On the rear end of each of a servo motor's twelve stator teeth, this part insulates the coil, anchors the wire's two ends and carries a ring-shaped circuit board; heights are from the end of the iron, radii from the shaft axis. The tooth is 4.1 mm wide with 1.2 mm holes, 2 mm deep, at radii 16.9 and 22.9, its 0.2 mm side films stand 0.9 mm proud, and the coil of 0.45 mm wire fills radii 16.9 to 23.4 and rises about 5.5 mm. Two solder pins with a 1.1 mm knurl, 3 mm long, stand 15.45 mm out along the tooth and 2 mm to each side of it, the board's underside lies at 7.5 mm, and a 26 mm bearing passes through the ring of caps in assembly. It must bear winding tension and 110 °C; we need 144,000 a year.

The cap has to insulate, stay stiff under wire tension and stand 110 °C, so it is moulded in flame-retardant PA6 with 30% glass. Saddle and walls face upward, foot and pegs downward, so a plain two-part mould opens along the height, with 0.75 degrees of draft on the walls.

The coil lies on a saddle 4.5 mm wide, as wide as the tooth with its two films, with edges rounded to 0.6 mm for the wire. Below it a foot 3.9 mm wide and 1.1 mm high leaves room for the films' ends, so no iron is bare to the wire there. Two 1.1 mm pegs, with 0.1 mm of play in their holes, keep the cap from shifting; they don't grip, so the winder must press it to the tooth until the coil holds it.

The inner wall is 5 mm high and has two 1 mm holes that grip the knurled pins. Its inner face at radius 14.2 clears the 13 mm radius of the bearing. A groove 1 mm wide and 0.6 deep leads the start of the wire down under all the layers. The outer wall is 7.5 mm high: it holds the coil in and carries the board.

The part in CadQuery (millimetres):

```python
"""Terminal cap. At the rear; the winder ties the wire's start and finish to its two terminals."""

import math

import cadquery as cq

CHAMFER = 0.5
TOOTH_WIDE = 4.1
TIP_BACK = 16.7
SLOT_FLOOR = 23.6
CAP_PEGS_AT = (16.9, SLOT_FLOOR - 0.7)
PEG_D = 1.1
PEG_LENGTH = 1.5
LINER_THICK = 0.2
COIL_FROM, COIL_TO = TIP_BACK + LINER_THICK, SLOT_FLOOR - LINER_THICK  # the radii between which the coil lies
CAP_FOOT, SADDLE_HIGH, SADDLE_EDGE = 1.1, 1.8, 0.6  # the liners' ends reach under the cap
INNER_WALL_R = 15.8
OUTER_WALL_R = COIL_TO + 1.7
OUTER_WALL_WIDE = 11.2
POST_R, POST_HIGH, POST_WIDE, BOARD_SEAT = 14.2, 5, 7, 7.5  # the rear cap's inner wall holds the terminals, its outer wall carries the board
GUIDE_WIDE, GUIDE_DEEP = 1, 0.6  # the start of the wire runs down in it, under all the layers
TERMINAL_X = 15.45
TERMINAL_Y = 2
TERMINAL_D = 1
TERMINAL_DEEP = 3
MOULD_DRAFT = 0.75
TERMINALS = [(TERMINAL_X, -TERMINAL_Y), (TERMINAL_X, TERMINAL_Y)]  # start and finish of a coil
SADDLE_WIDE = TOOTH_WIDE + 2 * LINER_THICK


def wall(flat_x, arc_r, wide, high):
    """A drafted wall on the foot, flat towards the coil and round on its other side."""
    side = math.copysign(wide / 2, arc_r - flat_x)
    corner_x = math.sqrt(arc_r**2 - side**2)
    return (
        cq.Workplane("XY", origin=(0, 0, CAP_FOOT))
        .moveTo(flat_x, side)
        .lineTo(flat_x, -side)
        .lineTo(corner_x, -side)
        .threePointArc((arc_r, 0), (corner_x, side))
        .close()
        .extrude(high - CAP_FOOT, taper=MOULD_DRAFT)
    )


def cap_body(inner_r, inner_high, inner_wide, outer_high):
    """A saddle for the coil head between two walls, on a foot with two pegs."""
    saddle = (
        cq.Workplane("XY", origin=(COIL_FROM - CHAMFER, 0, CAP_FOOT))
        .box(
            COIL_TO - COIL_FROM + 2 * CHAMFER,
            SADDLE_WIDE,
            SADDLE_HIGH - CAP_FOOT,
            centered=(False, True, False),
        )
        .edges("|X and >Z")
        .fillet(SADDLE_EDGE)
    )
    foot = cq.Workplane("XY", origin=((INNER_WALL_R + OUTER_WALL_R) / 2 - 0.05, 0, 0)).box(
        OUTER_WALL_R - INNER_WALL_R - 0.3, TOOTH_WIDE - 0.2, CAP_FOOT, centered=(True, True, False)
    )  # the foot on the tooth
    pegs = (
        cq.Workplane("XY")
        .pushPoints([(x, 0) for x in CAP_PEGS_AT])
        .circle(PEG_D / 2)
        .extrude(-PEG_LENGTH)
        .faces("<Z")
        .edges()
        .chamfer(0.15)
    )
    return (
        saddle.union(wall(COIL_FROM, inner_r, inner_wide, inner_high))
        .union(wall(COIL_TO, OUTER_WALL_R, OUTER_WALL_WIDE, outer_high))
        .union(foot)
        .union(pegs)
    )


body = cap_body(POST_R, POST_HIGH, POST_WIDE, BOARD_SEAT)
terminal_holes = (
    cq.Workplane("XY", origin=(0, 0, POST_HIGH))
    .pushPoints(TERMINALS)
    .circle(TERMINAL_D / 2)
    .extrude(-TERMINAL_DEEP)
)
flare = 2 * POST_HIGH * math.tan(math.radians(MOULD_DRAFT))
guide = (
    cq.Workplane("XY", origin=(COIL_FROM, 0, SADDLE_HIGH))
    .rect(2 * GUIDE_DEEP, GUIDE_WIDE)
    .workplane(offset=POST_HIGH)
    .rect(2 * GUIDE_DEEP + flare, GUIDE_WIDE + flare)
    .loft()
)

result = body.cut(terminal_holes).cut(guide)
```
